Two fire hoses feed one water main at the tail of a tracked robot. Design the piece that joins them; 200 a year.

- Main: a flat vertical flange with a 78 mm port, its middle 427 mm above the ground, and four M10 threads 76 mm apart in height and 110 mm in width.
- Hose couplings, bought: flange 138 mm across with a flat face, and six 6.6 mm holes on a 122 mm circle, one of them right above the axis. Each is up to 128 mm wide and is turned by gloved hands.
- Each coupling carries a 73 mm check flap, hinged 41 mm above its axis and 5 mm behind its face. It swings 65 degrees into your part and must not touch.
- Flow is 40 L/s in all, or through one hose alone. Pressure is 16 bar.
- Each hose pulls 1.25 kN along its coupling.
- The hoses trail on the ground.
- Left in frost after use, it must not burst. Drain valves have G 1/4 threads.

Curved branches with wide chambers can't be machined from solid at a fair price, so this is an investment casting in 304, with milled flanges. Walls are 4 mm, but only 3.3 mm in the cones that open into the chambers, measured square to the wall. In the widest part 16 bar gives 1.6 x 98 / 8 = 20 MPa, and in the cones, which flare at 34 degrees, 1.6 x 98 / (2 x 3.3 x cos 34°) = 29 MPa. 304 bears several times that.

The branches run parallel, 200 mm apart, which leaves 72 mm between the couplings for a glove. They droop by 12 degrees, toward the hoses on the ground. The branch bore is 76 mm, so one hose alone still flows at only 8.8 m/s.

Behind each coupling the bore widens to 98 mm, because the flap's hinge, 41 mm from the axis, would not fit in the 76 mm bore. The droop leads the water there, and a boss on the underside takes the drain valve. A puddle about 5 mm deep stays between valve and flange, with air above it to freeze into.

O-ring grooves are cut in all three faces, as the mating faces are flat. Pressure and a single pulling hose load the worst M10 bolt with about 3.6 kN. The crotch between the branches is the likeliest place for a void and is X-rayed on the first castings.

The part in build123d (millimetres):

```python
"""Y inlet. The origin is the middle of the face that meets the main; x points up and z toward the hoses."""

from build123d import *

SIDES = (-1, 1)
CLEAR = {3: 3.4, 4: 4.5, 5: 5.5, 6: 6.6, 8: 9, 10: 11, 12: 13, 16: 18}
PORT = 78
INLET_W, INLET_H, INLET_T, INLET_BOLTS = 140, 106, 12, (76, 110)
Y_NECK, Y_DROOP, Y_HALF, Y_BRANCH, Y_D, Y_BORE = 65, 12, 100, 240, 106, 98
COUPLING_FLANGE = 138
COUPLING_PCD = 122
RING_CORD, THIN_CORD = 3, 1.5
RING_GROOVE = {RING_CORD: (4, 2.3), THIN_CORD: (2, 1.2)}  # width and depth of an O-ring's face groove
PORT_RING = 85
COUPLING_RING = 103
G_1_4 = (13.16, 1.337)
ON_BASE = (Align.CENTER, Align.CENTER, Align.MIN)
CUT = Mode.SUBTRACT


def outline(corners, blend=fillet):
    """A face through the corners; a third number is the radius there."""
    with BuildSketch() as sketch:
        Polygon(*[corner[:2] for corner in corners], align=None)
        for x, y, size in (corner for corner in corners if len(corner) > 2):
            blend(sketch.vertices().sort_by_distance((x, y, 0))[0], size)
    return sketch.sketch


def lathe(corners, mode=Mode.ADD):
    """Revolves a half section (radius, z) about z; a third number is the chamfer there."""
    revolve(Plane.XZ * outline(corners, chamfer), Axis.Z, mode=mode)


def rod(d, low, high, mode=Mode.ADD):
    with Locations((0, 0, low)):
        Cylinder(d / 2, high - low, align=ON_BASE, mode=mode)


def ring_groove(bore, cord=RING_CORD):
    """A face groove down from each location, for an O-ring of that bore."""
    width, depth = RING_GROOVE[cord]
    section = [((bore + cord + s * width) / 2, z) for s in SIDES for z in (0, -depth)[::s]]
    add(Solid.revolve((Plane.XZ * outline(section)).face(), 360, Axis.Z), mode=CUT)


def swept(d, corners, radius):
    """A round bar along the corners, bent to the radius."""
    with BuildPart() as bar:
        with BuildLine() as way:
            FilletPolyline(*corners, radius=radius)
        with BuildSketch(Plane(corners[0], z_dir=Vector(corners[1]) - Vector(corners[0]))):
            with Locations(Rot(0, 0, 40)):
                Circle(d / 2)
        sweep(path=way.wire())
    return bar.part


def at(origin, z=(0, 0, 1), x=None):
    """A place with its z and x axes."""
    return Plane(origin, x_dir=x or ((0, 1, 0) if abs(z[0]) == 1 else (1, 0, 0)), z_dir=z).location


def round_of(pcd, count, start=0, z=0):
    return [Rot(0, 0, start + 360 * k / count) * Pos(pcd / 2, 0, z) for k in range(count)]


FLIP = Rot(180, 0, 0)
Y_FORK = Pos(0, 0, Y_NECK) * Rot(0, -Y_DROOP, 0)
Y_FACES = [Y_FORK * Pos(0, s * Y_HALF, Y_BRANCH) for s in SIDES]
Y_DRAINS = [face * at((-62, 0, -30), (-1, 0, 0)) for face in Y_FACES]  # under each check flap


def y_shape(neck, chamber, past):
    """A neck and two branches that meet in a ball; each turns back in line and widens round its check flap."""
    with BuildPart() as valve:
        lathe([(0, -74), (neck / 2 - 3, -74), (chamber / 2, -55), (chamber / 2, past), (0, past)])
    with BuildPart(mode=Mode.PRIVATE) as shape:
        rod(neck, -past, Y_NECK)
        with Locations(at((0, 0, Y_NECK), (1, 0, 0), (0, 0, -1))):
            Sphere(neck / 2 + 3)
        for s, face in zip(SIDES, Y_FACES):
            add(Y_FORK * swept(neck - 2, [(0, 0, 0), (0, s * Y_HALF, 130), (0, s * Y_HALF, Y_BRANCH - 50)], 90))
            add(face * valve.part)
    return shape.part


def y_inlet_outside(stock=0):
    with BuildPart() as outside:
        add(y_shape(PORT + 8, Y_D, 0))
        with BuildSketch(Plane.XY.offset(-stock)):
            RectangleRounded(INLET_H, INLET_W, 12)
        extrude(amount=INLET_T + stock)
        for face in Y_FACES:
            revolve(face * (Plane.XZ * outline([(0, stock), (COUPLING_FLANGE / 2, stock), (COUPLING_FLANGE / 2, -10), (Y_D / 2 + 3, -10), (Y_D / 2 - 2, -15), (0, -15)])), face.z_axis)
        with Locations(*Y_DRAINS):
            rod(24, -12, 0)
    return outside.part


def y_inlet_core(past=2):
    return y_shape(PORT, Y_BORE, past)


with BuildPart() as inlet:
    add(y_inlet_outside())
    add(y_inlet_core(), mode=CUT)
    with GridLocations(*INLET_BOLTS, 2, 2):
        rod(CLEAR[10], 0, INLET_T, CUT)
    with Locations(FLIP):
        ring_groove(PORT_RING)
    with Locations(*Y_FACES):
        ring_groove(COUPLING_RING)
        with Locations(*round_of(COUPLING_PCD, 6)):
            rod(6, -10, 0, CUT)
    with Locations(*Y_DRAINS):
        rod(G_1_4[0], -16, 0, CUT)  # G1/4

result = inlet.part
```
